- Supports the battery in the upside-down motor box of a pool robot and carries the control board beneath it.
- Datum: the battery's centre, on the steel cover that closes the box from below. z runs up.
- Box: 82 mm wide inside at z = 0, narrowing by 1 degree a side. One end wall is at y = -51.4 at tray height. At y = 50.9 two inner walls, |x| over 21, reach down to z = 29.5.
- Battery: 75 x 100 mm, 1.1 kg, underside at z = 35.5. A 3 mm foam pad under it must be squeezed to 2 mm.
- Board: 64 x 92 x 1.6 mm, 2.9 mm screws on 56 x 84 mm. Plugs and bent leads need 16.5 mm below it.
- Leads: the battery's come down at the middle of the +y edge, the controls' in the corner beyond x = 32, y = -34.
- Load: 10 g when the robot is set down hard, 110 N.
- It goes in last, before the cover. Dry. 20,000 a year.

The cover is the only firm thing below the battery, so the tray is a table that stands on it. Two skirts along the box's sides carry a plate whose top is at z = 33.5, which squeezes the pad to 2 mm. The closed cover holds everything, and the tray needs no screws of its own.

PP-GF30 is stiff enough at 2.2 mm. With 110 N over a span of 76 mm the plate sees 110 x 76 / 8 / (84 x 2.2² / 6) = 15 MPa without the three ribs underneath. These are 3.5 mm deep and hold its sag to about half a millimetre, but their lower edges see more: 1045 N mm x 4.3 mm / 240 mm⁴ = 19 MPa, about a quarter of what the material bears.

The squeezed pad presses on the plate all the time, and under a steady load PP creeps to about twice its first sag. A steady 110 N would so cost the pad much of its 1 mm squeeze. Its foam may push back with no more than 4 kPa at 2 mm, so it must be a soft open-cell grade. Over 75 x 100 mm that is 30 N, nearly three times the battery's weight, and it sags the middle of the plate by 0.5 x 30 / 110 = 0.14 mm at first and by about 0.3 mm in the long run.

The board hangs from four posts with its sockets down, so the leads are plugged in at the open mouth. It has 22.9 mm below it.

The plate narrows toward -y and leaves the corners to the controls' leads. A tongue there ends 0.4 mm short of the end wall, and the other edge 0.9 mm short of the inner walls, so the tray can shift by 1.3 mm at most, which its leads allow. A notch of 24 x 6 mm passes the battery's leads.

CAD program (OpenSCAD, mm):

```openscad
// Board tray. Stands on the box's cover between the walls of the tub. The battery lies on it, and the board hangs under it.
//
// Drawn in its place in the robot: the battery's centre is at y = -80.5, and the cover's upper face at z = 22.5.

$fn = 96;
eps = 0.01;

THIN = 2.2;  // small mouldings, lips and bosses
DRAFT = 1.0;
LEAST_DRAFT = 0.6;  // bores, ribs and deep walls
PILOT = 2.3;  // cored hole for a 2.9 tapping screw
BOX_X = 41;
BOX_LOW = 22.5;
PACK_Y = -80.5;
PACK_LOW = 58;
CELL_D = 18.6;
PACK_WRAP = 0.3;
PACK_ROWS = [3, 4, 3, 4, 3, 4];
TRAY_TOP = PACK_LOW - 2;
BOARD_W = 64;
BOARD_Z = 47;
BOARD_HOLES = [56, 84];

function lean(height, degrees = DRAFT) = abs(height) * tan(degrees);

// A block that has these sides at z0 and narrows toward z1.
module pad(x0, x1, y0, y1, z0, z1, r = 0, draft = DRAFT) {
    w = x1 - x0;
    d = y1 - y0;
    h = abs(z1 - z0);
    in = sign(draft) * lean(h, abs(draft));
    translate([(x0 + x1) / 2, (y0 + y1) / 2, z0])
        mirror([0, 0, z1 < z0 ? 1 : 0])
            if (r > 0)
                hull()
                    for (s = [-1, 1], t = [-1, 1])
                        translate([s * (w / 2 - r), t * (d / 2 - r), 0])
                            cylinder(h = h, r1 = r, r2 = r - in);
            else
                linear_extrude(height = h, scale = [1 - 2 * in / w, 1 - 2 * in / d])
                    square([w, d], center = true);
}

// A drafted round boss, d across at z0, that narrows down to z1.
module boss(z0, z1, d) {
    translate([0, 0, z1])
        cylinder(h = z0 - z1, d1 = d - 2 * lean(z0 - z1), d2 = d);
}

// A core pin, d across, that narrows from z0 up to z1. mouth: a lead-in at z0.
module pilot(z0, z1, d, mouth) {
    rotate_extrude()
        polygon([
            [0, z0 - eps],
            [d / 2 + mouth, z0 - eps],
            [d / 2 + mouth, z0],
            [d / 2, z0 + mouth],
            [d / 2 - lean(z1 - z0, LEAST_DRAFT), z1],
            [0, z1]
        ]);
}

PACK_L = CELL_D * (1 + (len(PACK_ROWS) - 1) * sqrt(3) / 2) + 2 * PACK_WRAP;
PACK_END = PACK_Y + PACK_L / 2 + 0.2;
BOARD_POSTS = [for (s = [-1, 1], t = [-1, 1]) [s * BOARD_HOLES[0] / 2, t * BOARD_HOLES[1] / 2]];
LEAD_NOTCH = 6;
TRAY_X = BOX_X - 0.9;

x = TRAY_X;
y0 = PACK_Y - PACK_L / 2;
y1 = PACK_END;
under = TRAY_TOP - THIN;
skirt = y0 + 16;  // the leads of the controls come down in the corners behind this

// What is left open under the tray's plate, between its skirts.
module tray_room() {
    pad(THIN - TRAY_X, TRAY_X - THIN, PACK_Y - PACK_L, PACK_END + 2, under, BOX_LOW - 1, draft = -DRAFT);
}

module tray() {
    difference() {
        union() {
            difference() {
                pad(-x, x, skirt, y1, TRAY_TOP, BOX_LOW, draft = -LEAST_DRAFT);
                tray_room();
            }
            pad(-BOARD_W / 2, BOARD_W / 2, y0 + 2, skirt + 1, under, TRAY_TOP, 2);
            pad(-20, 20, y0 - 1.2, skirt, under, TRAY_TOP, 2);

            for (y = [-28, 0, 28])
                pad(1 - x, x - 1, PACK_Y + y - 1, PACK_Y + y + 1, under + 1, under - 3.5);

            for (p = BOARD_POSTS)
                translate([p[0], PACK_Y + p[1], 0])
                    boss(under + 1, BOARD_Z, 6.4);
        }

        for (p = BOARD_POSTS)
            translate([p[0], PACK_Y + p[1], 0])
                pilot(BOARD_Z, TRAY_TOP + 1, PILOT, mouth = 0.4);

        // the battery's leads come down here
        pad(-12, 12, y1 - LEAD_NOTCH, y1 + 5, TRAY_TOP + 1, under - 1, 2);
    }
}

tray();
```
